An underwater vehicle has two propellers on each side, one above the other. This part keeps quay walls and ladders off both. Positions are from the hull's axis; depth is from the part's front face.

- Propellers: 64 mm across, centred 87 mm out and 39 above and below the axis, with mid-blade 9.6 mm behind the front face.
- Hull: a coated tube of 110 mm diameter, which the part may lean on but not scratch.
- One lug on the hull, 61.5 mm out at axis height, carries the part's front face. An M4 screw in a metal sleeve with a 7.95 mm shank goes through into the lug.
- The vehicle may be at most 300 mm wide.
- On deck the vehicle rests partly on this part: up to 52 N.
- Sea water and sun; 60 a year, without tooling.

With a single screw to hold both rings, the part has to be one stiff piece that can't turn. I join two rings into a figure of eight and fill the space between them and the hull with a web. The web's curved edge lies against the hull and stops it from turning.

The bores are 68 mm, so the blade tips have 2 mm. The rings' outside, 80.5 mm, just reaches the hull and keeps the vehicle to 255 mm wide. The rings overlap by 2.5 mm, and the notch between them is rounded with 4 mm. Between the two bores 10 mm of material remain.

ABS plate of 15 mm is routed to this outline without a mould, and is soft enough for the coating. Plain ABS turns brittle in the sun, so the plate has to be a black, UV-stabilised grade. If 52 N rest on one ring, its 6.25 mm rim bends with 0.318 × 52 × 37 / 98 = 6 MPa. Edges are rounded with 1.5 mm, so that lines and nets slide off.

The model, in CadQuery:

```python
"""Guard."""

from math import hypot, sqrt
import cadquery as cq

POD_X = 87
POD_Z = 39
POD_R = hypot(POD_X, POD_Z)
GUARD_D = 80.5
GUARD_BORE = 68
GUARD_T = 15
GUARD_ROUND = 1.5
GUARD_NECK = 4
LUG_X = 61.5
GUARD_HOLE = 8


def guard_outline():
    """Two rings and the web that seats them on the hull."""
    rings = [(POD_X, POD_Z), (POD_X, -POD_Z)]
    ring_r = GUARD_D / 2
    hull_r = POD_R - ring_r

    # the hull arc touches each ring on the line from the origin to its centre
    seat_x = POD_X * hull_r / POD_R
    seat_y = POD_Z * hull_r / POD_R

    # the neck arc is tangent to both rings
    reach = sqrt((ring_r + GUARD_NECK) ** 2 - POD_Z**2)
    share = ring_r / (ring_r + GUARD_NECK)
    neck_x = POD_X + reach * share
    neck_y = POD_Z * (1 - share)

    return (
        cq.Workplane("XY")
        .moveTo(seat_x, -seat_y)
        .threePointArc((hull_r, 0), (seat_x, seat_y))
        .threePointArc((POD_X, POD_Z + ring_r), (neck_x, neck_y))
        .threePointArc((POD_X + reach - GUARD_NECK, 0), (neck_x, -neck_y))
        .threePointArc((POD_X, -POD_Z - ring_r), (seat_x, -seat_y))
        .close()
        .pushPoints(rings)
        .circle(GUARD_BORE / 2)
    )


result = (
    guard_outline()
    .extrude(GUARD_T)
    .faces("|Z")
    .edges()
    .fillet(GUARD_ROUND)
    .faces(">Z")
    .workplane(origin=(LUG_X, 0, 0))
    .hole(GUARD_HOLE)
)
```
